This part keeps a battery pack from sliding about on the steel floor of an indoor robot. The pack is 136 x 72 x 72 mm with edges rounded to 6 mm, weighs 1.25 kg, and is pulled down by a padded strap over its top. From the pack's middle, the floor offers two 12 mm holes 30 mm to each side, open to 9.5 mm deep; the strap's legs come down 72 mm to each side, and other parts stand 39.5 mm ahead and behind. The robot may travel lying on its side, when the pack pushes with 12 N, and the pack is changed from above. We build 100 robots a year.

The strap holds the pack down, so the tray only has to stop it sliding. I print it in PETG as a shallow tub with a 3 mm floor and 2 mm walls.

The inside is 137 x 73 mm, half a millimetre of room on every side. Outside it is 141 x 77, which leaves 1.5 mm to the strap's legs and 1 mm to the parts ahead and behind. The walls rise 21 mm above the tub's floor, enough to hold the pack's foot while the strap holds its top. A 0.8 mm chamfer round the rim leads the pack in.

Two pegs, 11.2 mm across and 5 mm long, drop into the plate's holes, so the tray needs no screws. The 12 N sideways load is small for two pegs of that size. The print stands on the pegs, with support under the floor.

The model, in CadQuery:

```python
"""Battery tray."""

import cadquery as cq

SIDES = (1, -1)  # one peg on each side of the middle
BATTERY = (136, 72, 72)
BATTERY_FLOOR = 3
BATTERY_PEG_X = 30


def oblong(length, width, r, z0, z1):
    """A block with rounded upright edges, from z0 to z1."""
    return (
        cq.Workplane("XY", origin=(0, 0, z0))
        .rect(length, width)
        .extrude(z1 - z0)
        .edges("|Z")
        .fillet(r)
    )


x, y = BATTERY[0] / 2 + 0.5, BATTERY[1] / 2 + 0.5
pegs = (
    cq.Workplane("XY")
    .pushPoints([(s * BATTERY_PEG_X, 0) for s in SIDES])
    .circle(11.2 / 2)
    .extrude(-5)
)
tray = (
    oblong(2 * (x + 2), 2 * (y + 2), 7, 0, 24)
    .cut(oblong(2 * x, 2 * y, 5, BATTERY_FLOOR, 24))
    # inner rim
    .edges(cq.selectors.BoxSelector((-x - 1, -y - 1, 23), (x + 1, y + 1, 25), boundingbox=True))
    .chamfer(0.8)
    .union(pegs)
    .faces("<Z")
    .edges()
    .chamfer(1)
)

result = tray
```
